- Works at each end of an open toothed belt, where the two ends meet at a moving slide.
- On one face it presses the belt's back into a clamp 36 mm long. From the belt's middle the clamp reaches 12 mm to one side and 19 mm to the other, with two M4 threads 15 mm apart on the 19 mm side, 14 mm from the middle.
- On the other face it bears on a wall of the slide, 12 mm thick and reachable only from its far side. The distance from clamp to wall is 14.3 mm.
- The two ends lie 6 mm apart when tight. They must be drawn together to tension the belt, then locked.
- Pull: up to 1,200 N.
- Number needed: 4,800 a year.

Three jobs meet in this block: closing the clamp, tensioning the belt and holding it to the wall. Each gets its own screws, so the belt's end can be clamped in the open before it is drawn to its place.

The block is 36 × 31 mm, the clamp's outline, and 14.3 mm thick to fill the gap. It is milled from 6063 and anodised. Two M4 screws go through it into the clamp, with sunk heads so that the face lies flat on the wall.

Two M5 threads, 11 mm apart and 6 mm to the other side of the belt's middle, take screws from the wall's far side. They run through the full thickness, nearly three diameters of aluminium.

Between the two rows a 5.5 mm hole runs lengthwise at mid-thickness. One long M5 screw through a pair of blocks draws the belt tight, with metal left between it and both rows.

CAD program (CadQuery, mm):

```python
"""Clamp spacer. Is screwed to a belt clamp, with the belt's end between them, before both go to their place. The draw screw passes along it."""

import cadquery as cq

CLEAR = {4: 4.5, 5: 5.5}  # ISO 273, medium
SINK = {4: (7.5, 4.5)}  # counterbore and its depth
GUIDE_HEIGHT = 24  # EGR15U rail, EGH15CA block
CROSS_BELT_PULLEY_D = 46.6
CROSS_BELT_BACK = 1.5
BELT_SQUEEZE = 0.1  # of a belt's back, in its anchors and clamps
CLAMP_L = 36
CLAMP_EDGES = (-12, 19)
CLAMP_SCREWS = [(-7.5, 14), (7.5, 14)]
SPACER_SCREWS = [(-5.5, -6), (5.5, -6)]
SPACER_DRAW = 3.5
CROSS_BELT_X = -15

LOOP_IN = CROSS_BELT_PULLEY_D / 2
CLAMP_RISE = CROSS_BELT_BACK - BELT_SQUEEZE
CLAMP_SPACER_T = GUIDE_HEIGHT - CROSS_BELT_X - LOOP_IN - CLAMP_RISE

result = (
    cq.Workplane("XY", origin=(0, CLAMP_EDGES[0], 0))
    .box(CLAMP_L, CLAMP_EDGES[1] - CLAMP_EDGES[0], CLAMP_SPACER_T, centered=(True, False, False))
    # clamp screws, heads sunk
    .faces(">Z")
    .workplane(origin=(0, 0, 0))
    .pushPoints(CLAMP_SCREWS)
    .cboreHole(CLEAR[4], *SINK[4])
    # tapped holes, M5
    .faces(">Z")
    .workplane(origin=(0, 0, 0))
    .pushPoints(SPACER_SCREWS)
    .hole(5)
    # draw screw
    .faces(">X")
    .workplane(origin=(0, 0, 0))
    .pushPoints([(SPACER_DRAW, CLAMP_SPACER_T / 2)])
    .hole(CLEAR[5])
)
```
